We need a foot for the legs of a survey drone that lands on loose stone and gravel in quarries.

The leg is a tube, 15 mm outside and 13 mm inside, cut square. It leans 3 degrees from upright. Measured along the leg's axis, the tube's end is 8.8 mm above the ground where your foot should touch down. The foot has to stay on by itself in flight and when the drone is lifted off rough ground, yet come off by hand when it is worn.

The aircraft weighs 3.5 kg and may come down on one foot first, so count on 34 N, and more in a hard landing. It lives outdoors, in sun, dust and rain. Four go on each aircraft, 240 a year.

Grip, some give and weather resistance point to EPDM rubber. The shape is round, so a simple two-part mould with a core pin makes it, and 240 a year can carry that.

The blind bore is 14.4 mm, so the 15 mm tube stretches it by about 4 per cent and holds by friction. A 16 mm mouth, tapering over 1 mm, lets the tube start. The bore grips over about 22 mm of the foot's 31 mm height. Below it, 8.3 mm of solid rubber takes the landing.

The sole is 19 mm across. At 3 degrees one edge touches 1 mm early, which the rubber can take up. The sole's middle is then still 0.5 mm off the ground, so the rubber below the tube is 8.3 mm thick and not 8.8. With 34 N spread over the sole the pressure is 0.12 MPa. Under the tube's end it is higher: the 1 mm rim has only 44 mm², which makes up to 0.77 MPa. EPDM carries that, but a hard landing multiplies it and a sharp rim could cut into the bore's floor, so the tube's end must be deburred before the foot goes on. The barrel swells to 27 mm at mid-height and has two grooves round it. The mould splits along the axis, so grooves and barrel come free without slides, and only the pin is drawn lengthways.

The model, in build123d:

```python
"""Foot."""

import math
from build123d import *

ARM_Z = 249  # the arms' axis over the ground
LEAN = 3  # degrees, the leg from upright
LEG_D = 15
LEAD_IN = 0.5
POD_H = 26
CONE_H = 28
LEG_SOCKET = 23.5
FOOT_D, FOOT_H, FOOT_SOLE_D, FOOT_TOP_D, FOOT_GRIP = 27, 31, 19, 21, 0.6
FOOT_GROOVES, FOOT_GROOVE_R, FOOT_EDGE = (7.5, 22.5), 1.4, 1
FOOT_DOWN = (ARM_Z - FOOT_SOLE_D / 2 * math.sin(math.radians(LEAN))) / math.cos(math.radians(LEAN))
LEG_TOP = -POD_H / 2 - CONE_H + LEG_SOCKET
LEG_L = 223


def rims(part, radius):
    """The round edges of that radius."""
    return part.edges().filter_by(GeomType.CIRCLE).filter_by(lambda e: abs(e.radius - radius) < 1e-4)


FOOT_BORE_Z = FOOT_DOWN + LEG_TOP - LEG_L

with BuildPart() as foot:
    with BuildSketch(Plane.XZ):
        with BuildLine():
            barrel = ThreePointArc((FOOT_SOLE_D / 2 + 0.8, 0.8), (FOOT_D / 2, FOOT_H / 2), (FOOT_TOP_D / 2, FOOT_H))
            Polyline(barrel @ 1, (LEG_D / 2 + LEAD_IN, FOOT_H), ((LEG_D - FOOT_GRIP) / 2, FOOT_H - 1), ((LEG_D - FOOT_GRIP) / 2, FOOT_BORE_Z), (0, FOOT_BORE_Z), (0, 0), (FOOT_SOLE_D / 2, 0), barrel @ 0)
        make_face()
        with Locations(*[barrel @ (z / FOOT_H) for z in FOOT_GROOVES]):
            Circle(FOOT_GROOVE_R, mode=Mode.SUBTRACT)
    revolve(axis=Axis.Z)
    fillet(rims(foot, FOOT_TOP_D / 2).sort_by(Axis.Z)[-1], FOOT_EDGE)

result = foot.part
```
